Design the underside of a pool cleaner's body. It closes the valve chest below and behind, and carries what hangs on the foot. Datum: floor under the foot's centre, x forward, z up.

- Chest: 50 wide, underside z 24.3; its open back slopes at 63°, inner top corner at x -15.6, z 74.9. Inside, the back is 44.1 wide at that corner and 45.2 at the underside, where the front wall stands at x 39 to 42.4. The cover is cemented to it.
- Disc: turns freely about z; bore 105, hub 5.2 thick, resting at z 13.
- Sole: 140 diameter, top face z 13, removable, located at x ±29, y ±29; its screws' 12 mm washers stop at z 9.
- Flapper: enters the chest from below, 41 wide.
- Baffle: enters from below, 44.3 wide; pushes up at z 22.3 with part of 270 N; one screw at x 45, z 16.5.
- Wing plate: slides on from behind. Its legs, 3.4 thick from y ±25.15 at z 57, taper by 0.6° a side and stand at z 25.5 within y ±25.5 to ±28.2, either side of a water window from x -41 to -10. A wing knock brings 6.6 N m.
- Ballast: 36 diameter, 24 high, at x -73, with a 4.2 mm screw from below.
- Chlorinated water; 50,000 a year.

Most of these neighbours want a flat deck, so I start with one 3.2 mm thick, its top at z 25.5, and mould the rest on to it in ABS. The chest's back wall rises from it at 63° and leans over the opening, so a two-plate tool can draw its back from above and its front from below.

Below the deck a 104 mm journal carries the disc with 0.5 mm of play all round. A 116 mm rim ends at z 19, so the 5.2 mm hub has 0.8 mm of end play above the sole.

Four bosses reach down to z 9 with 8 mm noses. They locate the sole and stop the washers, so the screws can't crush it.

On top, lipped grooves take the wing plate's legs. Their 3.1 mm lips have gussets, because a knock tries to spread the legs. A tongue behind holds the ballast in an 8 mm high nest, and two ribs tie it to the back wall. The 45.4 mm opening lets the baffle through.

CAD program (FreeCAD, mm):

```python
"""Bottom cover. The round base with the disc's journal, and the chest's back wall."""

import FreeCAD as App
import Part
from FreeCAD import Vector
from math import atan2, cos, degrees, hypot, radians, sin, tan

lean, axis_height = 45, 37
draft = 1
least_draft = 0.6
notch_r = 0.8  # in moulded inside corners
cement_gap = 0.2
pad_height = 13
journal_d, disc_play = 104, 0.8
foot_screw_at = 29
foot_screw_seat = 9
foot_screws = [(x, y) for x in (foot_screw_at, -foot_screw_at) for y in (foot_screw_at, -foot_screw_at)]
foot_screw_length = 13
boss_d = 8
screw_pilot = 3.4
screw_clearance = 4.5
pivot_s, nose_r, nose_play = 87, 4, 0.2
seat_angle = 50
back_angle, seat_length, ledge_depth = 63, 80.5, 1.5
chamber_width = 42.6  # at the nose; it widens toward the foot
keeper_r = 77
baffle_screw_x = 45
baffle_seat = 16.5
base_d, base_wall, deck_top, deck_wall, chest_bottom = 116, 2.5, 25.5, 3.2, 24.3
chest_width, chest_wall, opening_width = 50, 3.2, 45.4
window_to = -10
fences, fence_wall, slide_play = ((-46, -39, 35), (window_to, -3, 40)), 3.1, 0.15  # x from, x to, z of the top
hub_height = 5.2
groove_top = pad_height + hub_height + disc_play
cheek_top = 57
cheek_wall_top = 3.4
ballast_x = -73
ballast_d = 36
nest_height, tongue_rib_height = 8, 14

origin, up, sideways = Vector(0, 0, 0), Vector(0, 0, 1), Vector(0, 1, 0)


def xz(s, t=0):
    a = radians(lean)
    return s * cos(a) - t * sin(a), axis_height + s * sin(a) + t * cos(a)


def point(s, t=0, y=0):
    x, z = xz(s, t)
    return Vector(x, y, z)


def step(start, length, angle):
    return start[0] + length * cos(radians(angle)), start[1] + length * sin(radians(angle))


def down_to(start, z, angle):
    return start[0] - (start[1] - z) / tan(radians(angle)), z


def taper(length, angle=draft):
    return length * tan(radians(angle))


pivot = xz(pivot_s)
upper_seat, lower_seat = lean - seat_angle / 2, lean + seat_angle / 2


def outline(points):
    return Part.Face(Part.makePolygon([*points, points[0]]))


def across(points, width):
    """A profile of (x, z), extruded by the width to either side of the middle."""
    return outline([Vector(x, -width, z) for x, z in points]).extrude(Vector(0, 2 * width, 0))


def drafted(plan, z, height, angle=draft):
    """A prism on a convex, counterclockwise plan, that narrows away from z; a negative height goes down."""
    inset = taper(abs(height), angle)
    foot, top = [Vector(x, y, z) for x, y in plan], []
    for before, corner, after in zip([foot[-1], *foot[:-1]], foot, [*foot[1:], foot[0]]):
        a = up.cross((corner - before).normalize())
        b = up.cross((after - corner).normalize())
        top.append(corner + (a + b) * (inset / (1 + a.dot(b))) + Vector(0, 0, height))
    sides = [outline([foot[i - 1], foot[i], top[i], top[i - 1]]) for i in range(len(foot))]
    return Part.makeSolid(Part.makeShell([outline(foot), outline(top), *sides]))


def rounded(corners):
    """A profile in the XZ plane of (x, z, corner radius); the first corner is sharp."""
    points = [Vector(x, 0, z) for x, z, _ in corners]
    edges, last = [], points[0]
    for i in range(1, len(points)):
        corner, radius = points[i], corners[i][2]
        start = end = corner
        if radius:
            before = (points[i - 1] - corner).normalize()
            after = (points[(i + 1) % len(points)] - corner).normalize()
            half = before.getAngle(after) / 2
            start = corner + before * (radius / tan(half))
            end = corner + after * (radius / tan(half))
            middle = corner + (before + after).normalize() * (radius / sin(half) - radius)
        edges.append(Part.LineSegment(last, start).toShape())
        if radius:
            edges.append(Part.Arc(start, middle, end).toShape())
        last = end
    edges.append(Part.LineSegment(last, points[0]).toShape())
    return Part.Face(Part.Wire(edges))


def box_corners(x0, x1, y0, y1):
    return [(x0, y0), (x1, y0), (x1, y1), (x0, y1)]


def mirrored(half):
    return [*half, *((x, -y) for x, y in reversed(half) if y)]


def on_roof(length, lift=0):
    """A place along the upper seat, measured from the nose, and lifted off it."""
    return step(step(pivot, nose_r + nose_play + lift, upper_seat + 90), -length, upper_seat)


def back_corner(wall=0, lift=None):
    """Where the upper seat meets the chamber's back wall; wall: so far behind it; lift: so far above the seat, if not as far."""
    angle, lift = radians(back_angle - upper_seat), wall if lift is None else lift
    return on_roof(seat_length + wall / sin(angle) - lift / tan(angle), lift)


def chest_profile(wall, bottom):
    """The V of the valve chest, drawn on past its open back."""
    r, corner = nose_r + nose_play + wall, step(back_corner(wall), -10, upper_seat)
    upper, lower = step(pivot, r, upper_seat + 90), step(pivot, r, lower_seat - 90)
    corners = [upper, corner, down_to(corner, bottom, back_angle), down_to(lower, bottom, lower_seat), lower]
    points = [Vector(x, 0, z) for x, z in corners]
    nose = step(pivot, r, lean)
    arc = Part.Arc(points[-1], Vector(nose[0], 0, nose[1]), points[0]).toShape()
    return Part.Face(Part.Wire([*Part.makePolygon(points).Edges, arc]))


def chamber(gap=0):
    """The flapper's room: the flanks of its V are the two seats, and the upper one ends in a ledge for the baffle"""
    half = chamber_width / 2 - gap
    ledge = (keeper_r ** 2 - (nose_r + nose_play + ledge_depth) ** 2) ** 0.5
    room = chest_profile(-gap, 0).translated(Vector(0, -chamber_width, 0)).extrude(Vector(0, 2 * chamber_width, 0))
    room = room.fuse(across([on_roof(length, lift) for length, lift in box_corners(ledge, seat_length + 10, -1, ledge_depth - gap)], chamber_width))
    plan = mirrored([(pivot_s + 10, half - taper(10, least_draft)), (pivot_s - 180, half + taper(180, least_draft))])
    flanks = outline([point(s, -120, y) for s, y in plan]).extrude(point(0, 120) - point(0, -120))
    return room.removeSplitter().common(flanks)


def deck_opening():
    """The way into the chamber, through which flapper and baffle go in."""
    under = deck_top - deck_wall
    front = down_to(step(pivot, nose_r + nose_play, lower_seat - 90), chest_bottom, lower_seat)[0]
    profile = [down_to(back_corner(), under - 1, back_angle), down_to(back_corner(), deck_top + 1, back_angle), (front, deck_top + 1), (front + 0.1, under - 1)]
    return across(profile, opening_width / 2)


def tongue(z):
    """The deck's extension under the ballast."""
    foot = ballast_d / 2 + 2.6
    top = foot - taper(deck_wall, 2)
    end = Part.makeCone(foot, top, deck_wall, Vector(ballast_x, 0, z), up, 180).rotated(Vector(ballast_x, 0, 0), up, 90)
    section = [(-foot, z), (foot, z), (top, z + deck_wall), (-top, z + deck_wall)]
    bridge = outline([Vector(ballast_x, y, height) for y, height in section]).extrude(Vector(-ballast_x - journal_d / 2 + 5, 0, 0))
    bridge = bridge.cut(Part.makeCylinder(journal_d / 2 + 1, deck_wall + 2, Vector(0, 0, z - 1)))
    return end.fuse(bridge).removeSplitter()


def tongue_rib():
    side, top = ballast_d / 2 + 0.4, down_to(back_corner(chest_wall / 2), deck_top + tongue_rib_height, back_angle)
    foot = down_to(top, chest_bottom - 0.5, back_angle)
    rib = drafted(box_corners(ballast_x - 1, top[0] + 1, side, side + 2), foot[1], tongue_rib_height + 3, least_draft)
    return rib.common(across([(ballast_x, foot[1]), foot, top, (ballast_x, deck_top + nest_height - 0.5)], ballast_d))


def fence(start, end, top):
    """The outer lip of the groove in which a leg of the wing plate slides and wedges up, with its lead-in and a gusset."""
    inside = chest_width / 2 + slide_play + cheek_wall_top - taper(cheek_top - deck_top + 1, least_draft)
    outside, height = inside + fence_wall, top - deck_top + 1
    plan = [(start, inside + 0.9), (start + 2, inside + slide_play), (end - 4, inside), (end, inside), (end, outside), (start, outside)]
    lip = drafted(plan, deck_top - 1, height, least_draft)
    gusset = drafted(box_corners(start + 2, end - 2, outside - 1, outside + 6), deck_top - 1, height, least_draft)
    slope = [(inside, deck_top - 1), (outside + height / 3, deck_top - 1), (outside - 0.5, top - 0.5), (inside, top - 0.5)]
    gusset = gusset.common(outline([Vector(-base_d, y, z) for y, z in slope]).extrude(Vector(2 * base_d, 0, 0)))
    return lip.fuse(gusset).removeSplitter()


r, journal, under = base_d / 2, journal_d / 2, deck_top - deck_wall
inside, outside = back_corner(), back_corner(chest_wall)
heel = down_to(outside, deck_top, back_angle)
wall = [down_to(inside, under + 1, back_angle), step(inside, 10, back_angle), outside, heel, (heel[0] - 2, deck_top), (heel[0] - 2, under + 1)]
back = across(wall, chest_width).common(chamber(cement_gap / 2))

profile = rounded([
    (0, under, 0), (journal - base_wall + 0.3, under, notch_r), (journal - base_wall + 0.5, pad_height, 0),
    (journal - 0.6, pad_height, 0), (journal - 0.15, pad_height + 0.6, 0), (journal, under, notch_r),
    (r - base_wall - 0.4, under, notch_r), (r - base_wall, groove_top, 0), (r, groove_top, 0),
    (r - 0.2, deck_top, 3.5), (0, deck_top, 0),
])
cover = profile.revolve(origin, up, 360)

# Recess that locates the chest
front = down_to(step(pivot, nose_r + nose_play + chest_wall, lower_seat - 90), deck_top, lower_seat)[0]
recess_from = down_to(outside, chest_bottom, back_angle)[0] - 0.1
cover = cover.cut(Part.makeBox(front + 0.1 - recess_from, chest_width + 0.2, 3, Vector(recess_from, -chest_width / 2 - 0.1, chest_bottom)))
cover = cover.fuse(back).removeSplitter()

# Grooves for the wing plate, and the tongue with the ballast's nest and two ribs that tie it to the back wall
rib = tongue_rib()
cover = cover.multiFuse([rib, rib.mirror(origin, sideways)]).removeSplitter()
for sizes in fences:
    lip = fence(*sizes)
    cover = cover.multiFuse([lip, lip.mirror(origin, sideways)]).removeSplitter()
cover = cover.fuse(tongue(under)).removeSplitter()
nest = Vector(ballast_x, 0, deck_top)
cover = cover.fuse(Part.makeCone(ballast_d / 2 + 2.45, ballast_d / 2 + 2.3, nest_height, nest)).removeSplitter()
cover = cover.cut(Part.makeCone(ballast_d / 2 + 0.2, ballast_d / 2 + 0.35, nest_height, nest))
cover = cover.cut(Part.makeCylinder(screw_clearance / 2, 3 * deck_wall, nest - Vector(0, 0, 1.5 * deck_wall)))

# Screw bosses, tied to the journal. Their noses pass through the sole, locate it, and stop the screws' washers
bosses, pilots = [], []
for x, y in foot_screws:
    tie = drafted(box_corners(hypot(x, y), journal - 1.5, -1, 1), under + 1, pad_height - under - 1)
    bosses.append(tie.rotated(origin, up, degrees(atan2(y, x))))
    bosses.append(Part.makeCone(boss_d / 2 + 0.9, boss_d / 2 + 1, under + 1 - pad_height, Vector(x, y, pad_height)))
    bosses.append(Part.makeCone(boss_d / 2 - 0.1, boss_d / 2, pad_height - foot_screw_seat, Vector(x, y, foot_screw_seat)))
    pilots.append(Part.makeCone(screw_pilot / 2, screw_pilot / 2 - 0.15, foot_screw_length + 1, Vector(x, y, foot_screw_seat)))
baffle_screw = Vector(baffle_screw_x, 0, baffle_seat)
bosses.append(Part.makeCone(3, 3.1, under + 1 - baffle_seat, baffle_screw))
pilots.append(Part.makeCone(1.2, 1.1, 7.5, baffle_screw))
cover = cover.multiFuse(bosses).removeSplitter()
for pilot in pilots:
    cover = cover.cut(pilot)
cover = cover.cut(deck_opening()).removeSplitter()

result = cover
Part.show(result)
```
